This is the left upper body panel of a pallet truck. It closes the shoulder above the battery and carries two controls. One per truck, 300 a year.

It fits between two upright plates, 82 and 275 mm behind the fork face. Their edges give the outer shape, in mm from the truck's middle and above the floor: 350/465, 292/530, 214/710. The top plate begins at 195 out, 710 high.

The battery slides out sideways below, so keep everything under 453 high free. M6 threaded lugs lie 2 mm under the surface, 94 and 263 mm behind the fork face: halfway up the lower slope, and 88 mm up the upper slope. On that upper slope, 137 mm up, a gauge and a key switch need 22 mm panel holes, 192 and 230 mm behind the fork face.

Expect knocks and leaning hands. The panel must come off for service.

The panel has a constant profile, so it is a single laser-cut sheet with three parallel bends. I choose 2 mm DC01: it folds cleanly, and the lugs near both ends support it against hands.

The sheet is 190 mm long in a 193 mm space, which leaves 1.5 mm at each end. A gap of 0.5 mm would be too little: the welded bay holds ±2 mm, and in a 191 mm space a 192 mm panel is 1 mm too long to go in. At 190 mm it still has 1 mm for paint in the tightest bay. Its outside lies flush with the plates' edges. The bends have an inner radius of 10 mm, for a smooth shoulder.

Below the lowest bend a short upright lip runs down to 453 mm, the limit for the battery. It stiffens the free edge. At the top, the sheet ends 0.5 mm from the top plate.

Four 9 mm holes take M6 screws, with 1.5 mm to shift each way. The lugs move with the plates, so their 169 mm spacing can be 2 mm out. Two 7 mm holes would take up only 1 mm of that; two of 9 mm take up 3 mm. They need 18 mm washers under the heads. With a screw 1.5 mm off centre, the hole's far edge is 6 mm away, and these washers still cover it by 3 mm. They are 1.6 mm thick, so I choose screws 10 mm long, which reach 6.4 mm past the sheet. The controls get two 22.3 mm holes. Both sit on the upper slope, facing up and outward to the user.

CAD program (build123d, mm):

```python
"""Battery cover."""

from build123d import *

FORK_W = 170
FORK_X = (540 - FORK_W) / 2  # the 200 mm gap takes a Euro pallet's 145 mm centre block
LUG_T = 20
BULKHEAD_Y, BULKHEAD_T = 74, 8
BODY_FRONT, BODY_BACK, WING_T = BULKHEAD_Y + BULKHEAD_T, 280, 5
BODY_X = 350
BODY_TOP = 710
DECK_Z = 150
SHOULDER_Z = 465
FLANK = [(BODY_X, SHOULDER_Z), (292, 530), (214, BODY_TOP)]  # the body's side, from the shoulder up
SHEET = 2
FLANK_R = 10
SEAM = 0.5
END_GAP = 1.5  # at each end of the cover, for a welded bay that holds +-2
CHEEK_OUT = FORK_X + LUG_T / 2
COVER_LUG = 24
COVER_SCREW_Y = (BODY_FRONT + COVER_LUG / 2, BODY_BACK - WING_T - COVER_LUG / 2)
COVER_FOOT_Z = 200
BATTERY_H = 292
SLIDE_T = 6
BATTERY_PLAY = 5  # in height and in width, for a welded bay that holds +-2
ROOF_Z = DECK_Z + 2 * SLIDE_T + BATTERY_H + BATTERY_PLAY
STOP_SLOPE = 0.7
KEY_Y = 230
GAUGE_Y = 192
PANEL_HOLE = 22.3  # IEC 60947-5-1 push-button hole


def outline(*corners):
    """A polygon; a third number rounds that corner."""
    with BuildSketch() as flat:
        Polygon(*[c[:2] for c in corners], align=None)
        for x, y, *radius in corners:
            if radius:
                fillet(flat.vertices().sort_by_distance((x, y, 0))[0], radius[0])
    return flat.sketch


def strip(path, t, r):
    """Section of a bent sheet that lies to the left of a path; r is the inner radius of the bends."""
    ways = [(Vector(b[:2]) - Vector(a[:2])).normalized() for a, b in zip(path, path[1:])]
    near, far = [], []
    for point, before, after in zip(path, ways[:1] + ways, ways + ways[-1:]):
        mitre = Vector(0, 0, 1).cross(before + after) * (t / (1 + before.dot(after)))
        bend = before.cross(after).Z
        radii = [(), ()] if abs(bend) < 1e-6 else [(r + t,), (r,)] if bend > 0 else [(r,), (r + t,)]
        near.append((*point[:2], *radii[0]))
        far.append((point[0] + mitre.X, point[1] + mitre.Y, *radii[1]))
    return outline(*near, *reversed(far))


def chamfered(profile):
    """The (radius, z) points of a turned profile."""
    spots, points = [Vector(c[0] / 2, c[1]) for c in profile], []
    for k, (_, _, *size) in enumerate(profile):
        here, neighbours = spots[k], (spots[k - 1], spots[(k + 1) % len(spots)])
        points += [here + (other - here).normalized() * size[0] for other in neighbours] if size else [here]
    return [(p.X, p.Y) for p in points]


def section(profile):
    """Half section of a turned piece, ready to revolve about z."""
    return Plane.XZ * outline(*chamfered(profile))


def sink(profile, places):
    """Cuts a round hole at each place of the open part; its mouth is z = 0 and it runs to -z."""
    with BuildPart() as tool:
        revolve(section([(0, 0), *profile, (0, profile[-1][1])]), axis=Axis.Z)
    with Locations(*places):
        add(tool.part, mode=Mode.SUBTRACT)


def plain(d, depth):
    return [(d, 0), (d, -depth)]


def on_flank(face, share, y, side=1):
    """A place on the outside of the body's side: face 0 is upright, 1 the shoulder, 2 the slope."""
    a, b = [Vector(side * x, y, z) for x, z in [(BODY_X, DECK_Z), *FLANK][face:face + 2]]
    return Plane(a + (b - a) * share, x_dir=(0, side, 0), z_dir=Vector(0, side, 0).cross(b - a)).location


def cover_screws(side):
    spots = [(1, 0.5), (2, 0.45)] + [(0, (COVER_FOOT_Z - DECK_Z) / (SHOULDER_Z - DECK_Z))] * (side > 0)
    return [on_flank(face, share, y, side) for face, share in spots for y in COVER_SCREW_Y]


KEY_PLACE, GAUGE_PLACE = [on_flank(2, STOP_SLOPE, y, -1) for y in (KEY_Y, GAUGE_Y)]


def side_cover(side, foot):
    path = [(side * x, z) for x, z in [(BODY_X, foot), *FLANK, (CHEEK_OUT + SEAM, BODY_TOP)]][::side]
    with BuildPart() as cover:
        with BuildSketch(Plane.XZ.offset(-BODY_FRONT - END_GAP)):
            add(strip(path, SHEET, FLANK_R))
        extrude(amount=BODY_FRONT + 2 * END_GAP + WING_T - BODY_BACK)
        sink(plain(9, SHEET), cover_screws(side))  # M6 with 18 mm washers, for lugs whose spacing is up to 2 out
    return cover.part


with BuildPart() as cover:
    add(side_cover(-1, ROOF_Z - SLIDE_T))
    sink(plain(PANEL_HOLE, SHEET), [KEY_PLACE, GAUGE_PLACE])

result = cover.part
```
